- Purpose: bring down the centre of mass of a 2 kg spherical buoy by at least 10 mm, so that it rights itself.
- Datum: middle of the hull's flat sole, which lies 82 mm below the sphere's centre.
- Without the plate the buoy weighs 1.70 kg, and its centre of mass lies 14 mm below the sphere's centre.
- Sole: 99.8 mm across, with the hull's wall rising round it.
- A round boss, 22 mm across, stands in the middle.
- Four pads stand 48.8 mm out, at 30°, 120°, 210° and 300°. Each reaches 16.6 mm from its own middle at the sole.
- M3 threads in the sole on a 22 mm radius, at the same four angles.
- A deck lies 20 mm above the sole.
- The room is dry but may be damp, from −20 to 45 °C; the buoy may turn right over.
- Two a year, at low cost.

Weight works best at the very bottom, so the plate is wide and low: 90 mm across and 10 mm thick. Its area of about 4,550 mm² gives 4,550 × 10 × 0.00785 = 357 g. Its middle lies 77 mm below the sphere's centre and so 63 mm below the centre of mass of the rest. It moves the buoy's centre of mass by 0.357 × 63 / 2.06 = 10.9 mm, which meets the 10 mm asked for. A plate 8 mm thick would weigh 286 g, lie 64 mm below the rest and give 0.286 × 64 / 1.99 = 9.2 mm, which is 0.8 mm short.

Mild steel S235 is cheap, and in a dry hull paint protects it well enough. The outline is laser cut and the holes are drilled.

Four notches of 18 mm radius clear the pads by 1.4 mm, and their corners are rounded to 2 mm. The 23 mm bore centres the plate on the boss with 0.5 mm of play. Four 3.8 mm holes take M3 × 16 screws, which reach 6 mm into the sole and hold the plate when the buoy is upside down. Their 3 mm heads end 13 mm above the sole, 7 mm under the deck. Everything repeats each quarter turn and the faces are alike, so it cannot go in wrongly.

The part in OpenSCAD (millimetres):

```openscad
// Ballast plate. Centred by the boss in the middle of the sole; it goes in any way round and either side up.

$fn = 180;

EYE_COUNT = 4;
FIRST_EYE = 30;
EYE_POLAR = 32;
EYE_CENTRE_R = 92;
BALLAST_D = 90;
BALLAST_T = 10;  // lowers the buoy's centre of mass by 10.9 mm; 8 mm would give only 9.2
BALLAST_PLAY = 0.5;
BALLAST_NOTCH_R = 18;
BALLAST_CORNER_R = 2;
BALLAST_SCREW_R = 22;
WELL_BOSS_D = 22;
CLEARANCE_M3 = 3.8;

EYE_AZIMUTHS = [for (k = [0 : EYE_COUNT - 1]) FIRST_EYE + k * 360 / EYE_COUNT];

module at_eyes(radius) {
    for (azimuth = EYE_AZIMUTHS)
        rotate(azimuth) translate([radius, 0]) children();
}

module outline() {
    offset(r = BALLAST_CORNER_R) offset(delta = -BALLAST_CORNER_R)
        difference() {
            circle(d = BALLAST_D);
            at_eyes(EYE_CENTRE_R * sin(EYE_POLAR)) circle(BALLAST_NOTCH_R);
        }
}

module plate() {
    linear_extrude(BALLAST_T)
        difference() {
            outline();
            circle(WELL_BOSS_D / 2 + BALLAST_PLAY);
            at_eyes(BALLAST_SCREW_R) circle(d = CLEARANCE_M3);
        }
}

plate();
```
